- Joint shaft of a powered leg; it carries the limb's hub outside a gear case. z runs inward from the case's outer face.
- Hub: 21 mm hexagon bore, z -36.5 to -1.1, drawn on by an M18 x 1.5 plug from the outer end. It is slit, and two M5 screws at z -28 and -12 draw it shut on the shaft.
- Main bearing: needles on a 25 mm journal, centred at z 6.15, no inner ring.
- Inner bearing: on a bought hardened ring 8 x 12 x 10, z 25.5 to 35.5.
- Sprocket: 29 mm bore, web z 13.4 to 17.4. On a 41 mm circle, four M4 threads at 60, 120, 240 and 300 degrees, and 6 mm dowels at 90 and 270.
- Fixed stop lug: z 23.6 to 31.5, bearing near 27.5 mm radius. Its width sets the travel. For the travel to lie right, a corner of the hub's hexagon stands 5 degrees from the line of the shaft's stops, anticlockwise seen from the inner end.
- Loads: 110 N m, also against the stop; 1000 N at z -20.
- 20 a year.

Torque enters at the sprocket and leaves at the hexagon, and the same shaft must stop the joint. I turn it from 42CrMo4 and mill the flange, dogs and hexagon. Only the 25 mm journal is induction-hardened and ground, since needles run on it.

A 4 mm flange takes the sprocket's screws and dowels. On it stand two opposite dogs, one for each end of travel, 6 mm thick and up to z 30. At 27.5 mm radius, 110 N m is 4 kN, acting 5.4 mm above the flange. On a 15.5 × 6 mm root this bends with about 230 MPa nominal. The force also lies 4.75 mm outside the root's middle and twists it, with about 130 MPa of shear; together that is about 325 MPa. Quenched and tempered 42CrMo4 of this size yields at 650 MPa, so the dogs hold with a factor of two. To keep that, the roots get R2, and the flange tapers out under the dogs.

A grinding wheel can't reach the tip between the dogs. The tip is therefore turned, and milled between the dogs, to 7.97 mm and takes the hardened ring.

A 16.5 mm bore saves weight and leads into the plug's thread. It leaves 1.5 mm of wall between thread and flats, which is the place to watch.

CAD program (CadQuery, mm):

```python
"""Output shaft."""

import math
import cadquery as cq


def polar(r, angle, about=(0, 0)):
    return about[0] + r * math.cos(math.radians(angle)), about[1] + r * math.sin(math.radians(angle))


def ring_of(r, angles, about=(0, 0)):
    return [polar(r, a, about) for a in angles]


def tangent_lines(circles):
    """Tangent lines round a row of circles with signed radii, as (start, end)."""
    runs = []
    for (x0, y0, r0), (x1, y1, r1) in zip(circles, circles[1:] + circles[:1]):
        way = math.degrees(math.atan2(y1 - y0, x1 - x0) - math.asin((r1 - r0) / math.hypot(x1 - x0, y1 - y0)))
        runs.append((polar(r0, way - 90, (x0, y0)), polar(r1, way - 90, (x1, y1))))
    return runs


TWIN_ROWS = (-3.75, 3.75)
TWIN_Z = 12.3
TOOTH_W = 2.7
SLIP = 0.03
HEX_TURN = 5  # from the stop dogs to a corner of the output hexagon
CASE_T = 34
DOG_R, DOG_T, DOG_TOP, DOG_CORNER, DOG_ROOT = (15, 30.5), 6, 30, 1.5, 2  # the two stop dogs of an output shaft
OUTPUT_NEEDLES, MAIN_NEEDLES = (12, 16, 10), (25, 32, 12)  # HK1210, HK2512
THRUST_T = 1
ROOT = 0.5
MAIN_R = MAIN_NEEDLES[0] / 2 - 0.005  # h5 journal
TWIN_FACES = (TWIN_Z + TWIN_ROWS[0] - TOOTH_W / 2, TWIN_Z + TWIN_ROWS[1] + TOOTH_W / 2)
OUTPUT_HEX, OUTPUT_END, OUTPUT_PILOT, OUTPUT_TIP = 21, -35.5, 29, CASE_T + 1.5
RACE = (8, *OUTPUT_NEEDLES[::2])  # IR 8 x 12 x 10: no wheel could grind the shaft's tip between the dogs
RACE_SEAT, TIP_R = OUTPUT_TIP - RACE[2], (RACE[0] - SLIP) / 2
FLANGE_R, FLANGE_Z, FLANGE_BOLT_R, FLANGE_BOLTS, FLANGE_DOWELS, FLANGE_DOWEL = 32, (TWIN_FACES[1], TWIN_FACES[1] + 4), 20.5, (60, 120, 240, 300), (90, 270), 6
FLANGE_QUARTER = [(DOG_R[1] - 4, 1.5, 4), (20, 15, -4.2), (*polar(FLANGE_BOLT_R, FLANGE_BOLTS[0]), 5.2)]  # a tapered web under the dogs, and a lobe for screws and dowel
FLANGE_HALF = [*FLANGE_QUARTER, (0, FLANGE_BOLT_R, 5), *((-x, y, r) for x, y, r in FLANGE_QUARTER[::-1])]
FLANGE_OUTLINE = FLANGE_HALF + [(-x, -y, r) for x, y, r in FLANGE_HALF]
TWIN_WEB_Z = FLANGE_Z[0] - 4
MAIN_FLOAT = 0.1
HUB_FACE = -THRUST_T - MAIN_FLOAT
PLUG_THREAD = 18
PLUG_PITCH = 1.5
PLUG_L = 14
OUTPUT_BORE_END = 15.5
OUTPUT_BORE_R = (PLUG_THREAD - PLUG_PITCH) / 2
CLEARANCE = {2: 2.4, 2.5: 2.9, 3: 3.4, 4: 4.5, 5: 5.5, 6: 6.6, 10: 11}
SINK = 2.24  # an ISO 10642 head, in diameters


def level(z):
    return cq.Workplane("XY", origin=(0, 0, z))


under, over = FLANGE_Z
pilot_r = OUTPUT_PILOT / 2 - 0.02

dogs = (
    level(over)
    .pushPoints([(way * sum(DOG_R) / 2, 0) for way in (-1, 1)])
    .rect(DOG_R[1] - DOG_R[0], DOG_T)
    .extrude(DOG_TOP - over)
    .edges("|Z")
    .fillet(DOG_CORNER)
)
clearing = (
    cq.Workplane("XZ")
    .moveTo(RACE[1] / 2, over)
    .lineTo(FLANGE_R + 2 * DOG_ROOT, over)
    .lineTo(FLANGE_R + 2 * DOG_ROOT, DOG_TOP)
    .lineTo(TIP_R, DOG_TOP)
    .lineTo(TIP_R, RACE_SEAT + ROOT)
    .tangentArcPoint((ROOT, -ROOT))
    .lineTo(RACE[1] / 2, RACE_SEAT)
    .close()
    .revolve(360, (0, 0, 0), (0, 1, 0))
    .cut(dogs)
    .faces("<Z")
    .edges()
    .fillet(DOG_ROOT)
)

# before flange, dogs and hexagon are milled
shaft = (
    cq.Workplane("XZ")
    .moveTo(PLUG_THREAD / 2, OUTPUT_END)
    .lineTo(12.2 - 0.6, OUTPUT_END)
    .lineTo(12.2, OUTPUT_END + 0.6)
    .lineTo(12.2, HUB_FACE)
    .lineTo(MAIN_R, HUB_FACE + 0.5)
    .lineTo(MAIN_R, TWIN_WEB_Z)
    .lineTo(pilot_r - 0.3, TWIN_WEB_Z)
    .lineTo(pilot_r, TWIN_WEB_Z + 0.3)
    .lineTo(pilot_r, under - ROOT)
    .tangentArcPoint((ROOT, ROOT))
    .lineTo(FLANGE_R, under)
    .lineTo(FLANGE_R, DOG_TOP)
    .lineTo(TIP_R, DOG_TOP)
    .lineTo(TIP_R, OUTPUT_TIP - 0.5)
    .lineTo(TIP_R - 0.5, OUTPUT_TIP)
    .lineTo(0, OUTPUT_TIP)
    .lineTo(0, OUTPUT_BORE_END + 3)
    .lineTo(OUTPUT_BORE_R, OUTPUT_BORE_END)
    .lineTo(OUTPUT_BORE_R, OUTPUT_END + PLUG_L + 3)
    .lineTo(PLUG_THREAD / 2, OUTPUT_END + PLUG_L + 3)
    .close()
    .revolve(360, (0, 0, 0), (0, 1, 0))
)

runs = tangent_lines(FLANGE_OUTLINE)
around_flange = level(under).circle(FLANGE_R + 2).moveTo(*runs[0][0])
for (_, end), (after, _) in zip(runs, runs[1:] + runs[:1]):
    around_flange = around_flange.lineTo(*end).tangentArcPoint(after, relative=False)
around_flange = around_flange.close().extrude(DOG_TOP - under)

around_hexagon = (
    level(OUTPUT_END)
    .transformed(rotate=(0, 0, HEX_TURN))
    .circle(OUTPUT_HEX)
    .polygon(6, 2 * (OUTPUT_HEX - 0.06) / math.sqrt(3))
    .extrude(HUB_FACE - OUTPUT_END)
)

result = (
    shaft.cut(clearing)
    .cut(around_flange)
    .cut(around_hexagon)
    .copyWorkplane(level(over))
    .pushPoints(ring_of(FLANGE_BOLT_R, FLANGE_BOLTS))
    .cskHole(CLEARANCE[4], SINK * 4, 90)
    .copyWorkplane(level(over))
    .pushPoints(ring_of(FLANGE_BOLT_R, FLANGE_DOWELS))
    .hole(FLANGE_DOWEL)
)
```
